This plate carries the motor of a centrifugal blower and closes one side of its scroll. Origin: shaft axis at the motor's face; x right and y up, seen from the wheel.

- Motor: 6.6 kg, 115 mm long, centre of gravity about 57 mm behind its face. Spigot 70 mm across and 2.5 mm high; four M6 threads on an 85 mm circle, at 45°.
- Scroll strip: outer faces at x -145 and 190, y 122 and -168; its outlet neck runs up from x 92 to 190.
- Six M5 tie bolts: (-11, 124.75), (-147.75, -11), (11, -170.75), (192.75, 12), (192.75, 188.8), (89.25, 188.8).
- Outlet gasket: 18 mm wide round the neck, seated at y 216.8.
- Rubber mounts, M6, tops at y -200: two at x -140 and 185, 85 mm behind the motor's face. Another plate stands on two more, 46 mm in front.
- Humid air, ahead of the fine filter.
- 600 a year.

The motor hangs on one face of this plate, so its weight decides the gauge and the foot.

The foot folds back under the motor to the mounts at 85 mm. The motor's centre of gravity then lies between the two pairs of mounts, and the rear pair carries 65 × 103 / 131 = 51 N of its weight. At the fold that gives 51 × 85 / (368 × 2.5² / 6) = 11 MPa, and the foot sags about 0.1 mm. In 1 mm sheet it would sag some 1.6 mm and tilt the blower.

At 2.5 mm the plate is also as thick as the spigot is high, so the spigot ends flush with it. The spigot's hole is 70.3 mm.

The outline stands 15 mm outside the scroll at the left and top, which leaves metal round the 5.5 mm tie-bolt holes. It narrows to the outlet, where an 18 mm flange turns back to press on the gasket.

Galvanised steel is enough before the filter. Laser cutting and two folds need no special tools.

The model, in FreeCAD:

```python
"""Motor plate."""

import math

import FreeCAD as App
import Part
from FreeCAD import Vector

PLATE = 2.5
CLEAR = {3: 3.4, 4: 4.5, 5: 5.5, 6: 6.6, 10: 11}  # clearance holes
OUTLET_FOAM_SET = 5.2
LOW_SEAM = 567
DECK_SEAT = 50
FAN_DECK = LOW_SEAM - DECK_SEAT / 2
FAN_Z = 320
SCROLL_TOP = 122
SCROLL_LEFT = -145
SCROLL_BOTTOM = -168
SCROLL_RIGHT = 190
CUTOFF = 92
SCROLL_RADII = (10, 109, 131, 154, 176)
SCROLL_MARGIN, OUTLET_FLANGE, NECK_R = 15, 18, 10
OUTLET = FAN_DECK - OUTLET_FOAM_SET - FAN_Z
TIE, OUTLET_BOLT = CLEAR[5] / 2, OUTLET - 28
TIE_BOLTS = [(-11, SCROLL_TOP + TIE), (SCROLL_LEFT - TIE, -11), (11, SCROLL_BOTTOM - TIE),
             (SCROLL_RIGHT + TIE, 12), (SCROLL_RIGHT + TIE, OUTLET_BOLT), (CUTOFF - TIE, OUTLET_BOLT)]
FAN_FOOT = -200
FOOT_X = (-140, 185)
MOTOR_FOOT_Z = -85
MOTOR_L = 115
SPIGOT = 70
MOTOR_PCD = 85
SPIGOT_PLAY = 0.3


def circle_of(radius, count, start=0):
    angles = [math.radians(start + 360 * k / count) for k in range(count)]
    return [(radius * math.cos(a), radius * math.sin(a)) for a in angles]


MOTOR_SCREWS = circle_of(MOTOR_PCD / 2, 4, 45)


def holes(points, d, axis=Vector(0, 0, 1), depth=4):
    """Round holes at points, reaching depth to either side of them along axis."""
    return [Part.makeCylinder(d / 2, 2 * depth, Vector(*p) - axis * depth, axis) for p in points]


def rounded(corners):
    """A face with square corners, each given as (point, radius); radius 0 leaves it sharp."""
    points = [p for p, r in corners]
    bends = []
    for k, (p, r) in enumerate(corners):
        back = (points[k - 1] - p).normalize()
        ahead = (points[(k + 1) % len(points)] - p).normalize()
        middle = p + (back + ahead) * (r * (1 - math.sqrt(0.5)))
        bends.append((p + back * r, middle, p + ahead * r))
    edges = []
    for k, (start, middle, end) in enumerate(bends):
        edges.append(Part.LineSegment(bends[k - 1][2], start).toShape())
        if corners[k][1]:
            edges.append(Part.Arc(start, middle, end).toShape())
    return Part.Face(Part.Wire(edges))


left, right = SCROLL_LEFT - SCROLL_MARGIN, SCROLL_RIGHT + OUTLET_FLANGE
neck, shoulder = CUTOFF - OUTLET_FLANGE, SCROLL_TOP + SCROLL_MARGIN
foot_end, flange_end = MOTOR_FOOT_Z - SCROLL_MARGIN, PLATE - OUTLET_FLANGE

# The folded sheet, with its foot and its outlet flange
section = rounded([
    (Vector(left, FAN_FOOT, foot_end), 0),
    (Vector(left, FAN_FOOT, PLATE), 2 * PLATE),
    (Vector(left, OUTLET, PLATE), 2 * PLATE),
    (Vector(left, OUTLET, flange_end), 0),
    (Vector(left, OUTLET - PLATE, flange_end), 0),
    (Vector(left, OUTLET - PLATE, 0), PLATE),
    (Vector(left, FAN_FOOT + PLATE, 0), PLATE),
    (Vector(left, FAN_FOOT + PLATE, foot_end), 0),
])
sheet = section.extrude(Vector(right - left, 0, 0))

outline = rounded([
    (Vector(left, FAN_FOOT, -MOTOR_L), 0),
    (Vector(right, FAN_FOOT, -MOTOR_L), 0),
    (Vector(right, OUTLET, -MOTOR_L), 0),
    (Vector(neck, OUTLET, -MOTOR_L), 0),
    (Vector(neck, shoulder, -MOTOR_L), NECK_R),
    (Vector(left, shoulder, -MOTOR_L), SCROLL_RADII[2] + SCROLL_MARGIN),
])
sheet = sheet.common(outline.extrude(Vector(0, 0, 2 * MOTOR_L)))

cutters = holes(TIE_BOLTS, CLEAR[5])
cutters += holes([(0, 0)], SPIGOT + SPIGOT_PLAY)  # IEC 71 B14 face
cutters += holes(MOTOR_SCREWS, CLEAR[6])
cutters += holes([(x, FAN_FOOT, MOTOR_FOOT_Z) for x in FOOT_X], CLEAR[6], Vector(0, 1, 0))

result = sheet.cut(cutters).removeSplitter()
Part.show(result)
```
